The closing element of a quarter-turn valve in a suction line for fertiliser and disinfectant. It floats between two seats and is turned by a stem square to the flow. Distances are from its centre.

- Seats: HDPE, on the flow axis at both sides, cupped to a radius of 8.25 mm. Each touches in a ring from 7.94 to 9.9 mm diameter and must seal when shut.
- Flow passage when open: 7.94 mm.
- Stem: flat tang 2.8 mm thick and 9.2 mm long (8.8 mm along its flats), its end at 5.15 mm; the stem's flange begins at 7.3 mm. When the valve is shut, the tang lies along the flow.
- Assembly: the stem is in place first; the ball then slides in along the flow axis, through a 17.2 mm chamber.
- Torque: about 0.16 N m, estimated.
- Quantity: 20,000 a year.

Sealing depends on a sphere without seam or sink marks. The ball is therefore moulded oversize in PP on a stub, turned about the stem's axis to 16.5 mm, and parted off.

The slot runs right across the ball, so it slides over the tang during assembly. It is 2.9 mm wide, which gives 1.3° of play. Its floor is 5.0 mm from the centre: the seat's contact reaches 4.95 mm from the flow axis, so the slot just misses it when the valve is shut. About 1 mm of wall remains between slot and bore.

The bore is 7.94 mm at the middle and widens slightly to each end. Flats 14.0 mm apart cut its mouths, and the seats still touch from 8.7 to 9.9 mm diameter when open. Flats 14.2 mm apart on the stem's axis leave 0.2 mm to the flange.

Without a vent, the shut ball would trap liquid in its bore and chamber between the two seats, and hypochlorite, a common disinfectant, gives off gas there until the valve leaks or bursts. A 1.5 mm hole therefore runs from the bore out through one side, on the flow axis when shut, and the ball must be fitted with that hole toward the supply. The hole is drilled and deburred after turning, while the ball is still on its stub, because its edge wipes across the supply seat as the valve opens. The ball fits the tang either way round, so it goes in hole first, from the suction end; a hole still in view shows that it is reversed.

The hole bypasses the supply seat, which therefore doesn't seal as the brief asks. The other seat shuts the line alone; the suction draws the ball onto it. Pressure from the suction side, as when the line's check valve leaks, can push the ball off that seat, and the valve may then leak back toward the supply.

The model, in CadQuery:

```python
"""Valve ball."""

from math import radians, tan
import cadquery as cq

PIN_DRAFT = 0.6
ORIFICE, BALL_D, BALL_FLAT, BALL_LAND, SLOT_FLOOR = 7.94, 16.5, 7.1, 7.0, 5.0
TANG_T = 2.8
TANG_PLAY = 0.1
VENT_D = 1.5
FRONT = "XZ"  # its normal points to -y, along the valve's stem


def ball_ways():
    """The ball's bore, its vent, and the slot for the stem's tang"""
    mouth = ORIFICE / 2 + BALL_D * tan(radians(PIN_DRAFT))
    bore = (
        cq.Workplane("XZ")
        .polyline([(-BALL_D, 0), (-BALL_D, mouth), (0, ORIFICE / 2), (BALL_D, mouth), (BALL_D, 0)])
        .close()
        .revolve(360, (0, 0, 0), (1, 0, 0))
    )
    slot = (
        cq.Workplane(FRONT)
        .workplane(offset=SLOT_FLOOR)
        .rect(TANG_T + TANG_PLAY, BALL_D)
        .extrude(BALL_D / 2)
    )
    # The vent opens toward the supply, at -z, when the valve is shut
    vent = cq.Workplane("XY").circle(VENT_D / 2).extrude(-BALL_D)
    return bore.union(slot).union(vent)


ball = (
    cq.Workplane("XY")
    .sphere(BALL_D / 2, direct=(1, 0, 0))
    .intersect(cq.Workplane("XY").box(2 * BALL_LAND, 2 * BALL_FLAT, 2 * BALL_D))
    .cut(ball_ways())
)

result = ball
```
